Under the cable bracket of a robot arm, the customer plugs in signal and camera lines. This piece closes the bracket's sloping underside and holds the sockets.

- The face it lies on is 64 × 94 mm, with an open cable way behind its middle, 60 mm wide, which runs from 9 mm inside the lower long edge out through the upper one. Datum: centre of that face. Two M4 threads lie 38 mm either side of centre, along the 94 mm length.
- One 26-pole D-sub, shell size A: cut-out 28.8 × 11.4 mm, two M3 lock studs 33.3 mm apart, flange 12.5 mm high.
- Two camera sockets that screw in from outside by M12 × 1, heads 16 mm across.
- No access from behind once fitted.
- Up to 100 N when a plug is pushed in.
- Indoors. 60 a year.

With no access behind, every socket has to screw into the plate itself, so its thickness is set by threads. Three millimetres gives three turns of M12 × 1 and six of M3.

It is laser cut from 6061 and tapped. At 90 × 62 mm it just fits inside the face. Two 4.5 mm holes meet the bracket's threads.

The D-sub lies in the middle, between the two screws. The camera sockets sit side by side, 17 mm off the centreline and 24 mm apart. They go toward the upper edge: the other way round, their threads would hit the wall below the cable way. That leaves 8 mm between their heads, and nearly 3 mm to the D-sub's flange.

Pushing a camera plug in with 100 N, 26 mm from one screw, bends the plate over its 76 mm span with 100 × 26 × 50/76 = 1,710 N·mm. Most of that goes through the strip between the cut-out and the plate's edge, where the socket sits. Beside its hole, 31 − 5.7 − 12 = 13.3 mm of the strip remains. If the strip took it all, the stress would be 1,710/(13.3 × 3²/6) = 86 MPa, and 6061-T6 yields at some 240 MPa.

CAD program (build123d, mm):

```python
"""User plate. It lies on the bracket's face at z = 0, and y points to that face's upper edge."""

import math
from typing import NamedTuple
from build123d import *

PITCH = {3: 0.5, 4: 0.7, 5: 0.8, 6: 1.0, 8: 1.25, 10: 1.5, 12: 1.75, 20: 2.5}
CLEAR = {3: 3.4, 4: 4.5, 5: 5.5, 6: 6.6, 8: 9.0}
COUNTERBORE = {3: 6.5, 4: 8.0, 5: 10.0, 6: 11.0, 8: 15.0}
REAM_STOCK, REAM_ROOM = 0.2, 1.8  # the drill is so much smaller than the reamer, and goes so much deeper
CENTRE = [(0, 0)]


class Holes(NamedTuple):
    """Like holes in one face, whose z points out of the metal. kind: drill, ream, ream blind, tap (blind) or tap through."""

    face: Plane
    at: list
    d: float
    depth: float
    kind: str = "drill"
    bore: tuple = (0, 0)  # counterbore: diameter, depth
    sink: float = 0  # diameter of a 90 degree countersink
    fine: float = 0  # pitch of a fine thread

    @property
    def pitch(self):
        return self.fine or PITCH[self.d]

    def seats(self, frame=Location(), lift=0):
        """Where the screws of these holes bear."""
        return [frame * self.face.location * Pos(x, y, lift - self.bore[1]) for x, y in self.at]

    def threads(self):
        ends = [[list(self.face.from_local_coords((x, y, z))) for z in (0, -self.depth)] for x, y in self.at]
        return [{"male": False, "d": self.d, "pitch": self.pitch, "from": a, "to": b} for a, b in ends]


def top(z):
    return Plane.XY.offset(z)


def clearance(face, at, m, depth, sunk=0):
    return Holes(face, at, CLEAR[m], depth, bore=(COUNTERBORE[m], sunk) if sunk else (0, 0))


def polar(r, angle, x=0):
    return x + r * math.cos(math.radians(angle)), r * math.sin(math.radians(angle))


def shifted(points, x, y=0):
    return [(u + x, v + y) for u, v in points]


PLATE_T = 3
PLATE_R = 3
USER_PLATE = (90, 62)  # under the bracket
USER_PLATE_SCREWS = clearance(top(PLATE_T), [(-38, 0), (38, 0)], 4, PLATE_T)
D_SUB_CUTOUT = (28.8, 11.4)
D_SUB_PITCH = 33.3
USER_CAMERAS = Holes(top(PLATE_T), [(-12, 17), (12, 17)], 12, PLATE_T, "tap through", fine=1)


def rectangle(size, plane=Plane.XY, radius=0, at=CENTRE):
    with BuildSketch(plane) as drawn:
        with Locations(*at):
            RectangleRounded(*size, radius) if radius else Rectangle(*size)
    return drawn.sketch


def cutter(profile):
    return Solid.revolve(Face(Wire.make_polygon([(r, 0, z) for r, z in profile])), 360, Axis.Z)


def drill(*tables):
    """Cuts sets of holes. A blind thread has three pitches of core hole under it, a blind reamed hole a short one."""
    tools = []
    for holes in tables:
        r, (bore, sunk) = holes.d / 2, holes.bore
        mouth = [(bore / 2, 0), (bore / 2, -sunk), (r, -sunk)] if bore else [(holes.sink / 2, 0), (r, r - holes.sink / 2)] if holes.sink else [(r, 0)]
        foot = [(r, -holes.depth), (0, -holes.depth)]
        if holes.kind in ("tap", "ream blind"):
            less, beyond = (holes.pitch, 3 * holes.pitch) if holes.kind == "tap" else (REAM_STOCK, REAM_ROOM)
            core, floor = r - less / 2, -holes.depth - beyond
            foot[1:] = [(core, -holes.depth), (core, floor), (0, floor - 0.6 * core)]
        tool = cutter([(0, 0), *mouth, *foot])
        tools += [tool.moved(holes.face.location * Pos(x, y)) for x, y in holes.at]
    add(tools, mode=Mode.SUBTRACT)


def plate(size, t, radius, *holes):
    with BuildPart() as part:
        extrude(rectangle(size, radius=radius), t)
        drill(*holes)
    return part.part


def d_sub_screws(at, turn):
    return Holes(top(PLATE_T), shifted([polar(D_SUB_PITCH / 2, turn), polar(D_SUB_PITCH / 2, turn + 180)], *at), 3, PLATE_T, "tap through")


USER_PLATE_HOLES = [USER_PLATE_SCREWS, USER_CAMERAS, d_sub_screws((0, 0), 0)]

with BuildPart() as part:
    add(plate(USER_PLATE, PLATE_T, PLATE_R, *USER_PLATE_HOLES))
    extrude(rectangle(D_SUB_CUTOUT, radius=2), PLATE_T, mode=Mode.SUBTRACT)

result = part.part
```
